We need a carrier for the two prisms in the right half of a pair of binoculars. Measure from the hinge axis, with z up from the objective end.

Light comes up along (-19.1, 4.7), returns down along (-23.1, 17.0) and leaves upward along (-35.5, 13.0). The first prism, 14 mm wide and 26.4 long with rounded ends, bridges the first two axes with its long face down at z 43. The second, 11 by 23.4 mm, bridges the last two with its long face up, 2 to 4 mm lower. The incoming beam is 13.3 mm wide at z 43. Reflecting faces must stay untouched.

The carrier hangs from two 4.4 mm legs ending at z 43, at (-12.9, 18.3) and (-31.0, 0.5), each with a 3.2 mm spigot 1 mm long and a pilot for a 2.2 mm screw. Two bosses of the body, under 5 mm wide, pass at (-36.5, 24.9) and (-43.1, 3.9). The carrier must fit inside the body, whose inner face here lies 2.3 mm within the outline that the program draws as section(), and clear the hinge's wall, 7.8 mm in radius. Prisms mustn't shift in use. Make 100,000 a year.

A plate between the two long faces can hold both prisms and leave their reflecting faces free. I mould it in ABS, 2.5 mm thick, with a pocket on each side that opens along the mould's pull.

The pocket walls are 1.5 mm high and about 1 mm thick, with only 0.04 mm of play, so the prisms need no adjustment. That asks for a tuned mould and prisms ground to a minus tolerance. Each prism is pushed against one flank. The walls are cut away for 4 mm in the middle, and elastic cement goes into those gaps. To clear the incoming light, the second pocket also loses the rest of its flank wall on that side, from the gap to the end by (-23.1, 17.0), so its prism is pushed against the opposite flank.

The windows leave the prisms' rims seated, except at the tip of the first prism where the beam enters. The first is a cone, 14.2 mm narrowing to 13.7, just clear of the 13.3 mm beam; the other two are 10 mm.

One spigot sits in a round recess and the other in a recess lengthened by 0.3 mm, so a small error in leg spacing can't strain the plate. Notches clear the body's bosses.

CAD program (CadQuery, mm):

```python
"""Right prism seat, drawn at +x and mirrored to its place at -x in the last line."""

from math import atan2, cos, degrees, exp, radians, sin, tan
import cadquery as cq


def polar(radius, angle):
    return cq.Vector(radius * cos(radians(angle)), radius * sin(radians(angle)))


EYE = cq.Vector(35.5, 13)  # eyepiece axis
PRISM_STEP, PRISM_ANGLE = 13, 72  # each prism shifts the beam by one step
CORNER = EYE - polar(PRISM_STEP, PRISM_ANGLE - 90)
OBJECTIVE = CORNER - polar(PRISM_STEP, PRISM_ANGLE)
FIRST_PRISM_W, SECOND_PRISM_W, PRISM_FLANK, PRISM_PLAY = 14, 11, 12.4, 0.04
WALL, PLAY = 2.1, 0.1
FRONT = -10.7
FOLD = 44  # the V behind the hinge
LOBE_R, REAR_R, FOOT_R = 15.4, 12, 16.2
FLAT_X, WAIST = 22, [(29, -9.4), (36, -3.9)]
SCALLOP_W, SCALLOP_DEEP, SCALLOP_FADE = 17, 2.2, 5
RIM_Z = 57
SCREW_R = 11.9
SCREW_ANGLES = (85, -50)
BOSS_D = 4.4
SCREW_HOLE = 2.4
SOCKET_PLAY = 0.04
LEGS, SEAT_Z, SEAT_T, SPIGOT_D, SPIGOT_H = [(12.9, 18.3), (31, 0.5)], 40.5, 2.5, 3.2, 1
HINGE_WALL_R = 7.7


def lean(height, angle):
    return height * tan(radians(angle))


def handed(shape, right):
    return shape.mirror("YZ") if right else shape


def cone(at, d, z0, z1, angle):
    """A drafted round, d across at z0, that narrows toward z1."""
    x, y = cq.Vector(at).toTuple()[:2]
    height = abs(z1 - z0)
    return cq.Solid.makeCone(d / 2, d / 2 - lean(height, angle), height, cq.Vector(x, y, z0), cq.Vector(0, 0, z1 - z0))


def slot(plane, length, d, height, angle):
    """A drafted slot, d wide on the plane, that narrows over its height; length is between the centres of its ends."""
    end = d - 2 * lean(abs(height), angle)
    return (
        cq.Workplane(plane)
        .slot2D(length + d, d)
        .workplane(offset=height)
        .slot2D(length + end, end)
        .loft(ruled=True)
    )


def place(at, z, angle, up=1):
    """A plane at that height, with x turned by the angle."""
    x, y = cq.Vector(at).toTuple()[:2]
    return cq.Plane(origin=(x, y, z), xDir=polar(1, angle), normal=(0, 0, up))


def on_v(radius, y):
    """The x of a round of that radius which touches the face of the V."""
    return (radius + y * sin(radians(FOLD / 2))) / cos(radians(FOLD / 2))


def plans(count=36):
    """Points and directions round a half, from the seam to the V: at the objective end, and at the rim."""
    v_angle = 180 - FOLD / 2
    middle = cq.Vector(on_v(FOOT_R, FRONT + FOOT_R), FRONT + FOOT_R)
    foot = (
        cq.Workplane("XY")
        .moveTo(-1, FRONT)
        .lineTo(middle.x, FRONT)
        .threePointArc(middle + polar(FOOT_R, (v_angle - 90) / 2), middle + polar(FOOT_R, v_angle))
        .wire()
        .val()
    )
    middle = cq.Vector(on_v(REAR_R, EYE.y + LOBE_R - REAR_R), EYE.y + LOBE_R - REAR_R)
    rim = (
        cq.Workplane("XY")
        .moveTo(-1, FRONT)
        .lineTo(FLAT_X, FRONT)
        .spline([*WAIST, EYE + polar(LOBE_R, -60)], tangents=[cq.Vector(1, 0), polar(1, 30)], includeCurrent=True)
        .threePointArc(EYE + polar(LOBE_R, 15), EYE + polar(LOBE_R, 90))
        .lineTo(middle.x, EYE.y + LOBE_R)
        .threePointArc(middle + polar(REAR_R, (90 + v_angle) / 2), middle + polar(REAR_R, v_angle))
        .wire()
        .val()
    )
    return [[(wire.positionAt(k / count), wire.tangentAt(k / count)) for k in range(count + 1)] for wire in (foot, rim)]


def section(z, inset):
    """The outline of a half at z: it swells from the objective end to the rim, with a scallop at the foot of the seam."""
    grown = 1 - (1 - min(z / RIM_Z, 1)) ** 2
    points = []
    for (p, s), (q, t) in zip(*plans()):
        along = (s + (t - s) * grown).normalized()
        point = p + (q - p) * grown + cq.Vector(-along.y, along.x) * inset
        x, y = point.x, point.y
        if y < 0 and x < SCALLOP_W:
            y += SCALLOP_DEEP * exp(-z / SCALLOP_FADE) * cos(radians(90 * x / SCALLOP_W)) ** 2
        points.append((x, y))
    return (
        cq.Workplane("XY", origin=(0, 0, z))
        .spline(points, parameters=list(range(len(points))))
        .lineTo(on_v(inset, -3), -3)
        .close()
    )


def prism_places():
    """The middles of the long faces of the first and second prism."""
    return (place((OBJECTIVE + CORNER) * 0.5, SEAT_Z + SEAT_T, PRISM_ANGLE),
            place((CORNER + EYE) * 0.5, SEAT_Z, PRISM_ANGLE - 90, up=-1))


right = True

# Hangs on the two legs. Each prism is pushed against one flank of its pocket, and bonded with elastic cement in the two gaps
top = SEAT_Z + SEAT_T
seat = section(SEAT_Z, WALL + 0.35).extrude(SEAT_T)
seat = seat.intersect(cq.Workplane("YZ", origin=(HINGE_WALL_R + 0.6, 0, 0)).rect(100, 100).extrude(50))
for plane, width in zip(prism_places(), (FIRST_PRISM_W, SECOND_PRISM_W)):
    pocket = (
        slot(plane, PRISM_FLANK, width + 2, 1.5, 1)
        .cut(slot(plane, PRISM_FLANK, width + PRISM_PLAY, 1.5, -1))
        .cut(cq.Workplane(plane).rect(4, 2 * width).extrude(1.5, taper=-1))
    )
    seat = seat.union(pocket)
seat = seat.cut(cone(LEGS[0], BOSS_D + 4 * PLAY, top, top + 2, -1))  # room for the leg beside the pocket
seat = (
    seat.cut(cone(OBJECTIVE, FIRST_PRISM_W + 0.2, SEAT_Z, top, 6))
    .cut(cone(OBJECTIVE, FIRST_PRISM_W + 4.4, SEAT_Z, SEAT_Z - 2, -1))  # clear of the full beam
)
for at in (CORNER, EYE):
    seat = seat.cut(cone(at, SECOND_PRISM_W - 1, top, SEAT_Z, -1))
for at in LEGS:
    seat = seat.cut(cone(at, SCREW_HOLE, top, SEAT_Z, -1))
for angle in SCREW_ANGLES:  # notches for the body's two bosses
    seat = seat.cut(slot(place(EYE + polar(SCREW_R + 2, angle), top, angle), 4, BOSS_D + 1.4, -SEAT_T, -1))

# a hole and a slot for the spigots
leg_angle = degrees(atan2(LEGS[1][1] - LEGS[0][1], LEGS[1][0] - LEGS[0][0]))
seat = (
    seat.cut(cone(LEGS[0], SPIGOT_D + SOCKET_PLAY, top, top - SPIGOT_H - PLAY, 2))
    .cut(slot(place(LEGS[1], top, leg_angle), 0.3, SPIGOT_D + SOCKET_PLAY, -SPIGOT_H - PLAY, 2))
)

result = handed(seat, right)
```
